Indicator lamps and an infrared receiver sit under the top of a cleaning robot, and this part covers them while letting their light through; 50,000 are needed a year. Measured from the push button's axis and the shell's inner face, it fills an opening that is 18.2 mm wide with a round end at x 28.7, cut off by an arc of R10.5 about the button and, beside that, by a line at x 7.4, and it should end level with the recess floor 1.9 mm above that face. The circuit board's upper face lies 6 mm below, the button's flange, 20.4 mm across, moves 0.3 mm beside it, and a screw boss of 5.6 mm stands at (32, −7).

The part must pass light and infrared but hide the board, so it is moulded in smoked PC.

The raised pane is 1.9 mm high, which brings it level with the recess, and it has 0.1 mm of play round its edge. Beneath it a flange 1.2 mm thick and 22.5 mm wide catches behind the opening, so the window can't be pushed out or fall out upward.

Two legs of 2 mm reach down to the board, 6 mm under the shell's face. The board traps the window when it is screwed in, and no glue or screw is needed. The legs stand 9.8 mm to each side of the middle.

Toward the button the flange is cut back to R10.6. That leaves 0.4 mm to the button's flange, which moves at nearly the same height. The end is round and clears the screw boss by more than 1 mm.

CAD program (build123d, mm):

```python
"""Lamp window. The button's axis stands at x -80.6, y 0, and the shell's inner face at z 60.5; Z points out of the shell."""

import math
from build123d import *

DRAFT = 1
WALL = 2.5
TOP_Z = 63
CEILING_Z = TOP_Z - WALL
INSET_X, INSET_L, INSET_W, INSET_DEEP = -71, 41, 21, 0.6
BUTTON_X, BUTTON_D = -80.6, 18
KEY_Z = 53.3
KEY_T = 1.2


def slope(height, angle=DRAFT):
    return abs(height) * math.tan(math.radians(angle))


def peg(d, z0, z1, draft=DRAFT, mode=Mode.ADD):
    """A round boss or hole, d across at z0, that narrows toward z1."""
    ends = (d / 2, d / 2 - slope(z1 - z0, draft))[:: 1 if z1 > z0 else -1]
    with Locations((0, 0, (z0 + z1) / 2)):
        return Cone(*ends, abs(z1 - z0), mode=mode) if draft else Cylinder(d / 2, abs(z1 - z0), mode=mode)


def lamp_outline(play):
    """The dark end of the inset, which curves round the button."""
    with BuildSketch() as outline:
        with Locations((INSET_X, 0)):
            SlotOverall(INSET_L - 3 + 2 * play, BUTTON_D + 2 * play)
        with Locations((BUTTON_X, 0)):
            Circle(BUTTON_D / 2 + 1.6 - play, mode=Mode.SUBTRACT)
            with Locations((BUTTON_D / 2 - 1.5 - play, 0)):
                Rectangle(2 * BUTTON_D, 2 * BUTTON_D, align=(Align.MAX, Align.CENTER), mode=Mode.SUBTRACT)
    return outline.sketch


with BuildPart() as window:
    with BuildSketch(Plane.XY.offset(CEILING_Z)):  # flange
        with Locations((INSET_X, 0)):
            SlotOverall(INSET_L - 1, INSET_W + 1.5)
        with Locations((BUTTON_X, 0)):
            Circle(BUTTON_D / 2 + 1.6, mode=Mode.SUBTRACT)
            with Locations((BUTTON_D / 2 - 3, 0)):
                Rectangle(2 * BUTTON_D, 2 * BUTTON_D, align=(Align.MAX, Align.CENTER), mode=Mode.SUBTRACT)
    extrude(amount=-1.2)
    extrude((Pos(Z=CEILING_Z) * lamp_outline(0)).faces(), WALL - INSET_DEEP)
    with Locations((INSET_X + 9, 0)), GridLocations(0, BUTTON_D + 1.6, 1, 2):
        peg(2, CEILING_Z - 1.2, KEY_Z + KEY_T)  # legs stand on the button board

result = window.part
```
